- A lug that holds a 5 mm pin beside a tube. The same piece serves two places on a folding wagon, two of each per wagon.
- Datum: the pin's axis, horizontal.
- Place 1: it closes the end of a 12 x 12 mm cross tube, which runs parallel to the pin with its centre 12 mm below. A screw head 10 mm across sits on the pin's inner end, above the tube.
- Place 2: it stands on a 15 x 15 mm tube, parallel to the pin, whose top is 17.5 mm below the axis and whose centre lies 2.2 mm to one side of it.
- A 12 mm nylon washer runs on its face.
- Load: up to 500 N vertical.
- Joined to the tubes before painting. 400,000 a year.

One flat blank can do both jobs if its foot ends 17.5 mm below the pin. In the second place that edge stands on the tube. In the first, the plate covers the tube's end down to 0.5 mm from its underside, and the weld runs down both sides and along the bottom. The tube's top stays free of weld: it lies 6 mm below the axis and the screw head reaches down 5 mm, so a bead in that 1 mm gap would foul the head.

The material is 2 mm DC01, pierced and blanked in one stroke of a compound die, so the hole keeps its place to the edges. The plate is 18 mm wide, which leaves a margin of 3 mm each side of the washer.

At the 5.3 mm hole the section is 12.7 x 2 mm: 500/25.4 = 20 MPa. The pin bears with 500/(5 x 2) = 50 MPa. Both are low for this steel. The top corners are rounded by 8 mm, so that nothing sharp stands beside the moving rails.

The part in FreeCAD (millimetres):

```python
"""Hanger. Hangs the 12 mm cross tube; on the 15 mm tube it carries the pin's inner end. Drawn flat: the pin's axis is z, and y points up in use."""

import FreeCAD as App
import Part
from FreeCAD import Vector

PIN_HOLE = 5.3
PIVOT_Z = 180
SHEET = 2
FRAME = (15, 15, 1, 1.5)
MEMBER_Z = 155
HANGER_W = 18
HANGER_DROP = PIVOT_Z - MEMBER_Z - FRAME[1] / 2

drop = HANGER_DROP
width = HANGER_W
r = width / 2


def upright_edges(shape, y):
    """The edges along z at the given y."""
    return [
        e for e in shape.Edges
        if abs(e.Vertexes[0].Z - e.Vertexes[-1].Z) > 1e-6
        and all(abs(v.Y - y) < 1e-6 for v in e.Vertexes)
    ]


plate = Part.makeBox(width, r + drop, SHEET, Vector(-r, -drop, 0))
plate = plate.makeFillet(1, upright_edges(plate, -drop))
plate = plate.makeFillet(r - 1, upright_edges(plate, r))

result = plate.cut(Part.makeCylinder(PIN_HOLE / 2, SHEET + 2, Vector(0, 0, -1)))
Part.show(result)
```
